The outer sleeve of an SC fibre plug is what the hand holds: pushed, it drives the plug home, and pulled, it first frees the adapter's two sprung catches and then draws the plug out, with up to 25 N either way. It must be V-0, stay within 8.89 to 8.99 by 7.29 to 7.39 mm in room air, and carry a key 1.7 mm wide and 0.9 mm high. It slides on an inner frame 5.5 mm square, with two corners cut 0.6 mm and the two on the key's side 1.0 mm; from the frame's front face, the frame has ridges 6.75 mm across and 3.5 mm wide at 4.7 to 5.5 mm, behind which the catches sit, ramped lugs 7.2 mm across and 1.8 mm wide that end at 9.7 mm, and arms 7.1 mm across up to 18.6 mm. A boot behind it grows from 5.35 mm at 23.5 mm to 5.8 mm at 24.3 mm.

The sleeve has to snap over the lugs once, at an estimated 3% strain, so I use unfilled PA6 V0. It swells 0.5 to 0.8% in room air. Moulded at 8.90 by 7.31 mm, it ends at no more than 8.97 by 7.37 mm. Draft lowers the outer edges: at the hollow's 0.5° they would end as low as 7.27 mm, 0.02 mm short of the band. So the outside has only 0.25°, and its edges end at no less than 7.31 mm.

Each side has a window for ridge and lug. The window's rear end pushes on the lug, and a ramped catch there overlaps it by 0.3 mm. The two bear on 1.1 mm², or 23 MPa at 25 N. The window's front bar meets the ridge after 2.0 mm of pull.

Beside the windows, 21° ramps spread the adapter's catches on the way in and 30° ramps lift them on the way out. Their crests are 7.4 mm across, 0.3 mm a side above the ridges.

At the rear the hollow is 6.1 mm high, so the sleeve can slide back over the 5.8 mm boot. Windows and ramps open towards the mould's halves, and one core draws to the rear.

The part in CadQuery (millimetres):

```python
"""Grip, the plug's outer sleeve.

z = 0 is its own front face, 0.3 mm behind the frame's when the sleeve is pushed home; +z points to the cord, the key to +y.
"""

import cadquery as cq
from math import radians, tan

DRAFT = 0.5
OUTER_DRAFT = 0.25  # keeps the outer edges within the height's band
SLOPE = tan(radians(DRAFT))
PLAY = 0.2
STROKE = 2.0
FRAME_W = 5.5
FRAME_H = 5.5
CORNERS = (0.6, 1.0)
LUG_SPAN = 7.2
LUG_W = 1.8
GRIP_W, GRIP_H, GRIP_L, GRIP_EDGE, GRIP_NOSE = 8.9, 7.31, 24, 0.3, 0.6
KEY_W, KEY_H, KEY_AT, KEY_L = 1.7, 0.9, 5.4, 4.6
RECESS_W, RECESS_L, WINDOW_W, BAR_L, LUG_END, LEDGE_R, TAPER_L = 5.4, 7.4, 4.0, 2.4, 9.4, 0.5, 0.8
RAMP_START, RAMP_CREST, RAMP_END, LEAD_ANGLE, LIFT_ANGLE = 3.3, 3.7, 5.4, 21, 30
WAIST_AT, WAIST_L, WAIST_DEPTH, RIBS, RIB_PITCH, RIB_R = 13.2, 8.0, 0.2, 6, 1.1, 0.18
CATCH, CATCH_LAND, CATCH_RAMP = 0.3, 0.3, 1.4  # the catch behind each window
RELIEF_D, RELIEF_L = 6.1, STROKE + 1  # room to slide back over the boot
PAD_AT, PAD_L, PAD_W, PAD_DEPTH = 22.4, 1.5, 4.0, 0.15


def keyed_section(play=0.0):
    """The frame's section, whose unequal corners fit the grip one way up."""
    lower, upper = CORNERS
    return (
        cq.Sketch()
        .rect(FRAME_W + play, FRAME_H + play)
        .vertices("<Y")
        .chamfer(lower)
        .reset()
        .vertices(">Y")
        .chamfer(upper)
        .reset()
    )


def grip_room():
    """The grip's hollow: it guides the frame at nose and arms, and lets the lugs run free as far as two short ramped catches"""
    wall, crest, land = LUG_SPAN / 2 + PLAY, LUG_SPAN / 2 - CATCH, LUG_END + CATCH_LAND
    nose = cq.Workplane("XY").placeSketch(keyed_section(PLAY)).extrude(RECESS_L, taper=-DRAFT)
    lug_section = (
        cq.Sketch()
        .rect(LUG_SPAN, FRAME_H + PLAY + 2 * SLOPE * RECESS_L)
        .vertices()
        .fillet(0.6)
        .reset()
    )
    lug_room = (
        cq.Workplane("XY", origin=(0, 0, RECESS_L))
        .placeSketch(lug_section)
        .extrude(GRIP_L - RECESS_L, taper=-DRAFT)
    )
    relief = (
        cq.Workplane("XY", origin=(0, 0, GRIP_L - RELIEF_L))
        .circle(RELIEF_D / 2)
        .extrude(RELIEF_L, taper=-DRAFT)
    )
    catches = (
        cq.Workplane("XZ")
        .polyline([
            (crest, RECESS_L),
            (wall, RECESS_L),
            (wall, land + CATCH_RAMP * (wall - crest) / CATCH),
            (crest, land),
        ])
        .close()
        .extrude(LUG_W / 2, both=True)
        .mirror("YZ", union=True)
    )
    return nose.union(lug_room).union(relief).cut(catches)


side, flank = GRIP_W / 2, FRAME_W / 2
grip = (
    cq.Workplane("YZ", origin=(0, 0, GRIP_L / 2))
    .rect(GRIP_H, GRIP_L)
    .extrude(side, both=True, taper=OUTER_DRAFT)
    .faces("<X or >X")
    .edges("|Z")
    .chamfer(GRIP_EDGE)
)

key = (
    cq.Workplane("XZ", origin=(0, GRIP_H / 2 - 0.1, KEY_AT + KEY_L / 2))
    .slot2D(KEY_L, KEY_W, 90)
    .extrude(-KEY_H - 0.1)
)
grip = grip.union(key)

# nose bevels, and the waist with its finger ribs
floor, end = side - WAIST_DEPTH, WAIST_AT + WAIST_L
ribs = (
    cq.Workplane("XZ", origin=(floor, 0, WAIST_AT + WAIST_L / 2))
    .rarray(1, RIB_PITCH, 1, RIBS)
    .circle(RIB_R)
    .extrude(GRIP_H, both=True)
)
bevels_and_waist = (
    cq.Workplane("XZ")
    .polyline([(side - GRIP_NOSE, 0), (side, 0), (side, 2 * GRIP_NOSE)])
    .close()
    .polyline([(side, WAIST_AT), (side, end), (floor, end - 0.7), (floor, WAIST_AT + 0.7)])
    .close()
    .extrude(GRIP_H, both=True)
    .cut(ribs)
    .mirror("YZ", union=True)
)
grip = grip.cut(bevels_and_waist)

# ramps that spread the adapter's catches on the way in, and lift them to release
ramps = (
    cq.Workplane("XZ")
    .polyline([
        (side, 0),
        (side, RECESS_L),
        (flank, RECESS_L),
        (flank, RAMP_END),
        (RAMP_CREST, RAMP_END - (RAMP_CREST - flank) / tan(radians(LIFT_ANGLE))),
        (RAMP_CREST, (RAMP_CREST - RAMP_START) / tan(radians(LEAD_ANGLE))),
        (RAMP_START, 0),
    ])
    .close()
    .extrude(RECESS_W / 2, both=True)
    .mirror("YZ", union=True)
)
grip = grip.cut(ramps)

# windows for the ridges and the lugs
wide, narrow = WINDOW_W / 2, LUG_W / 2 + LEDGE_R
window = (
    cq.Workplane("YZ", origin=(-side, 0, 0))
    .polyline([
        (-wide, BAR_L),
        (wide, BAR_L),
        (wide, RECESS_L),
        (narrow, RECESS_L + TAPER_L),
        (narrow, LUG_END),
        (-narrow, LUG_END),
        (-narrow, RECESS_L + TAPER_L),
        (-wide, RECESS_L),
    ])
    .close()
    .extrude(2 * side)
    .edges("|X and >Z")
    .fillet(LEDGE_R)
)
grip = grip.cut(window)

# the catches drop in behind the ramps
drop = cq.Workplane("XY", origin=(0, 0, RAMP_END)).box(
    GRIP_W, RECESS_W, RECESS_L - RAMP_END, centered=(True, True, False)
)
grip = grip.cut(drop)

# shallow panels behind the ribs
pads = (
    cq.Workplane("XY", origin=(0, 0, PAD_AT))
    .pushPoints([(side, 0), (-side, 0)])
    .box(2 * PAD_DEPTH, PAD_W, PAD_L)
)
grip = grip.cut(pads).cut(grip_room())

result = grip
```
